The back of a tabletop robot's base, 360 mm wide, needs a strip that screens the deck's edge and the wheel rims behind it, which reach 140 mm above the table, and that can hold an optional display case. Heights are from the table and widths from the middle: the strip lies against the outside of a 3 mm acrylic wall that ends at 116.7 and has 3.4 mm holes at height 108, at −130, 0 and 130, for M3 × 6 screws driven from inside, while the case hangs on two M3 screws driven from the front at height 147, 62 to each side. It is used indoors, carries only handling loads, and 20 are needed a year.

Both sets of screws come from the front, so the strip itself has to hold their threads. Acrylic would crack round an M3 thread. I laser-cut the strip from 3 mm aluminium and tap it, which gives six turns of thread. A 6 mm screw through the 3 mm wall then ends flush with the outer face.

The strip is 360 × 40 mm and runs from 102 to 142 above the table. That covers the deck's edge and the wheel rims, and leaves 4.5 mm of metal under the lower holes. The case screws lie above its top edge. Raising the whole strip for two screws would only add a taller wall, so two ears, 14 mm square with 3 mm corners, stand up round them and leave 3.5 mm of metal above each hole. The strip is painted black to match the base.

The model, in CadQuery:

```python
"""Rear rail. The black rail behind the deck; its ears take the screws of the optional case.

Drawn lying flat: x runs from the middle, y is the height above the table, z the thickness."""

import cadquery as cq

DECK_W = 360
RAIL_Z, RAIL_T, RAIL_EAR_X, RAIL_EAR_Z = (102, 142), 3, 62, 147
RAIL_SCREW_XS, RAIL_SCREW_Z = (-130, 0, 130), 108


def both(half):
    return -half, half


RAIL_THREADS = [(x, RAIL_SCREW_Z) for x in RAIL_SCREW_XS] + [(x, RAIL_EAR_Z) for x in both(RAIL_EAR_X)]

ears = (
    cq.Workplane("XY")
    .pushPoints([(x, RAIL_EAR_Z - 2) for x in both(RAIL_EAR_X)])
    .rect(14, 14)
    .extrude(RAIL_T)
    .edges("|Z")
    .fillet(3)
)

result = (
    cq.Workplane("XY")
    .pushPoints([(0, sum(RAIL_Z) / 2)])
    .rect(DECK_W, RAIL_Z[1] - RAIL_Z[0])
    .extrude(RAIL_T)
    .edges("|Z")
    .fillet(2)
    .union(ears)
    .cut(cq.Workplane("XY").pushPoints(RAIL_THREADS).circle(3 / 2).extrude(RAIL_T))  # M3
)
```
